In a tailstock's upright, this piece turns the rotation of a vertical steel M8 screw into 50 mm of travel for a horizontal 20 mm pivot bolt, which carries a head of about 60 N. The two axes cross; the pocket around the piece is 28 mm wide, 86 mm high with 6 mm corner radii, and 27.5 mm deep, its floor 8.5 mm from the screw's axis, and its ends must stop the travel with the bolt's axis 14 mm below the top and 22 mm above the bottom. The screw enters through a 16 mm hole in the pocket's top, and a 15 mm slot, which guides the bolt by two flats, runs on through its bottom. At the highest setting the screw's thread starts only 10.5 mm below the bolt's axis, with plain 8 mm shank above, and 300 pieces a year run with brushed-on oil and some chips.

A steel screw turning under occasional oil wants a nut of another metal, so this is phosphor bronze, milled from bar, with bore and thread made square to each other.

The pocket and its stops give the outline. The block reaches 14 mm above the bolt's axis and 22 mm below, and its 26 mm width leaves 1 mm each side. Its corners have a 7 mm radius, so they clear the pocket's 6 mm ones, and leave flat ends 12 mm wide. The upper end stops on the four corners of its flat, around the screw's 16 mm hole. The lower flat is narrower than the 15 mm slot, so there the block stops with its rounded corners on the slot's edges, 0.16 mm lower than a flat end would, which is too little to matter in a height set by hand. It is 16 mm thick and centred on the screw, which leaves 0.5 mm to the pocket's floor.

The longer lower part holds the thread: 12 mm of M8 between the 20 mm bore and the bottom face, one and a half diameters, for only 60 N. Above the bore the hole is opened to 8.5 mm, because the screw's plain shank stands there at the top of the travel and would not enter a thread.

The model, in CadQuery:

```python
"""Lift block."""

import cadquery as cq

LIFT_THREAD = 8
LIFT_CLEAR = 8.5
BLOCK_W, BLOCK_T, BLOCK_UP, BLOCK_DOWN, BLOCK_R = 26, 16, 14, 22, 7
PIVOT = 20

# The nut that carries the pivot
block = (
    cq.Workplane("XY", origin=(0, 0, -BLOCK_DOWN))
    .box(BLOCK_W, BLOCK_T, BLOCK_UP + BLOCK_DOWN, centered=(True, True, False))
    .edges("|Y")
    .fillet(BLOCK_R)
    .faces("<Y")
    .workplane(origin=(0, 0, 0))
    .hole(PIVOT)
    .faces(">Z")
    .workplane(origin=(0, 0, 0))
    .cboreHole(LIFT_THREAD, LIFT_CLEAR, BLOCK_UP)
)

result = block
```
